Two upright plates guide a gantry's ram between them. Design one that serves on either side. Datum: its lower end z = 0, its middle y = 0, its inner face.

- Four size 30 guide blocks on the inner face, at z = 80 and 630, y = ±65; each has four M8 threads, 10 deep, on a 40 square.
- A bracket on the outer face from z = 444 up, with 13.5 holes at z = 474, 569, 682, y = ±52.
- Tie plates across one edge of the pair, with 11 holes at z = 30, 150, 454, 574, their middles 11 mm out from the inner face.
- The ram's buffers, 50 in diameter, strike the ends: two above at y = ±90, one below at y = 40, 13 kN each. Their faces are 1510 apart, and the ram must travel 800.

It passes an opening that leaves 35 mm outward and, toward the tie plates, 122 mm from the middle. Braking puts 2.3 kN on the lower blocks, square to the face. 80 a year.

The ends are stops, so the length follows: 1510 - 800 = 710 mm. A width of 236 mm takes in the upper buffers, which reach y = ±115, and passes the opening with 4 mm to spare at the tied edge. The buffers are wider than the plate is thick, so how they compress on its ends is to be tested.

Thickness comes from the ties. Their M10 threads run into the edges, and 22 mm leaves 6 mm of steel on either side. Both edges are tapped, so the plate can be turned round for the other side.

Below the bracket it is a cantilever. 2.3 kN at 364 mm gives 44 N/mm², but about 0.8 mm of flex if it stood alone, so the lower tie matters.

S235 plate is plasma-cut over size and milled all round: blocks need a flat face, and buffers square ends. The blocks' screw heads sink 11 mm, which keeps the outer face flush for the bracket. Six M12 threads take the bracket's screws.

The model, in build123d:

```python
"""Guide plate. Carries four blocks of the ram's rails on its milled inner face, and reaches down through the opening.

Drawn lying flat: the brief's z runs along x here, and the inner face is z = 0.
"""

from build123d import *

Z_UP = 150
Z_DOWN = 650
PLATE = 20
THICK = 30
CLEAR = {6: 6.6, 8: 9, 10: 11, 12: 13.5, 16: 17.5, 20: 22}  # ISO 273 clearance holes
SINK = {8: 15, 12: 20}  # DIN 974 counterbores
PITCH = {6: 1, 8: 1.25, 10: 1.5, 12: 1.75, 16: 2, 20: 2.5, 24: 2, 25: 1.5}  # the last two are fine threads


def four(x, y):
    return [(i * x, j * y) for i in (-1, 1) for j in (-1, 1)]


COLUMN_LENGTH = 2500
COLUMN_Z = 2 * PLATE  # on its base plate and floor plate
CAP_Z = COLUMN_Z + COLUMN_LENGTH
RAIL_35 = dict(w=34, h=29, waist=25, top=55, gap=7.5, block=70, length=112.4, steel=80, holes=50, deep=12, screw=30, thread=15)
RAIL_30 = dict(w=28, h=26, waist=20.5, top=45, gap=6, block=60, length=97.4, steel=70, holes=40, deep=10, screw=25, thread=13)
SMALL_BUFFER = (50, 50, 10, 32)
RUNWAY_TUBE = (150, 300, 8)
RUNWAY_Z = CAP_Z + 2 * PLATE
RUNWAY_TOP = RUNWAY_Z + RUNWAY_TUBE[1]
X_PAD_HEIGHT = 22
X_SEAT = RUNWAY_TOP + X_PAD_HEIGHT
BLOCK_SEAT = 2
TRUCK_Z = X_SEAT + RAIL_35["top"] - BLOCK_SEAT
BEAM_TUBE = (100, 250, 6)
BEAM_Z = TRUCK_Z + THICK
Y_SEAT = BEAM_Z + BEAM_TUBE[1] + PLATE
CARRIAGE_T = 24  # milled on both faces
SPACER = (70, 60, 30)
CARRIAGE_Z = Y_SEAT + RAIL_30["top"] + SPACER[2]
DECK = CARRIAGE_Z + CARRIAGE_T
RAM_LENGTH = 1570
RAM_Z = 2750
RAM_TOP = RAM_Z + RAM_LENGTH
Z_RAIL_Y = 65
GUIDE_Z = RAM_Z - PLATE + SMALL_BUFFER[1] + Z_UP  # the guides' ends are the ram's stops
GUIDE = (RAM_TOP + PLATE - SMALL_BUFFER[1] - Z_DOWN - GUIDE_Z, 236, 22)
Z_BLOCKS = (GUIDE_Z + 80, GUIDE_Z + GUIDE[0] - 80)
Z_BLOCK_SINK = 11
GUIDE_PINS = [(80, -52), (80, 52)]
UPRIGHT_BOLTS = [(z, y) for z in (30, 125, 238) for _, y in GUIDE_PINS]
BACK_BOLTS = (20, 140)
BACK_Z = (DECK + 10, GUIDE_Z + 10)  # the second back plate ties the guides' lower ends
LOW = (Align.CENTER, Align.CENTER, Align.MIN)
X = Vector(1, 0, 0)
Y = Vector(0, 1, 0)


def block_holes(rail, centres):
    return [(x + u, y + v) for x, y in centres for u, v in four(rail["holes"] / 2, rail["holes"] / 2)]


def moved(points, x, y):
    return [(u + x, v + y) for u, v in points]


Z_BLOCK_HOLES = block_holes(RAIL_30, [(z - GUIDE_Z, i * Z_RAIL_Y) for i in (-1, 1) for z in Z_BLOCKS])
BACK_TAPS, BACK_DEPTH = [(low - GUIDE_Z + z, 0) for low in BACK_Z for z in BACK_BOLTS], 21
GUIDE_TAPS = moved(UPRIGHT_BOLTS, DECK + PLATE - GUIDE_Z, 0)


def drill(points, diameter, depth, face=Plane.XY):
    """Holes that run from a face along its normal."""
    with Locations(face), Locations(*points):
        Cylinder(diameter / 2, depth, align=LOW, mode=Mode.SUBTRACT)


def tap(points, size, depth, face):
    """Blind threads, drilled three pitches deeper."""
    drill(points, size, depth, face)
    drill(points, round(size - PITCH[size] + 0.01, 1), depth + 3 * PITCH[size], face)


def sink(points, diameter, depth, top):
    """Counterbores from the top face."""
    drill(points, diameter, depth, Plane.XY.offset(top - depth))


length, width, t = GUIDE
with BuildPart() as piece:
    Box(length, width, t, align=(Align.MIN, Align.CENTER, Align.MIN))
    drill(Z_BLOCK_HOLES, CLEAR[8], t)
    sink(Z_BLOCK_HOLES, SINK[8], Z_BLOCK_SINK, t)
    drill(GUIDE_TAPS, 12, t)
    for side in (-1, 1):
        tap(BACK_TAPS, 10, BACK_DEPTH, Plane((0, side * width / 2, t / 2), X, -side * Y))

result = piece.part
```
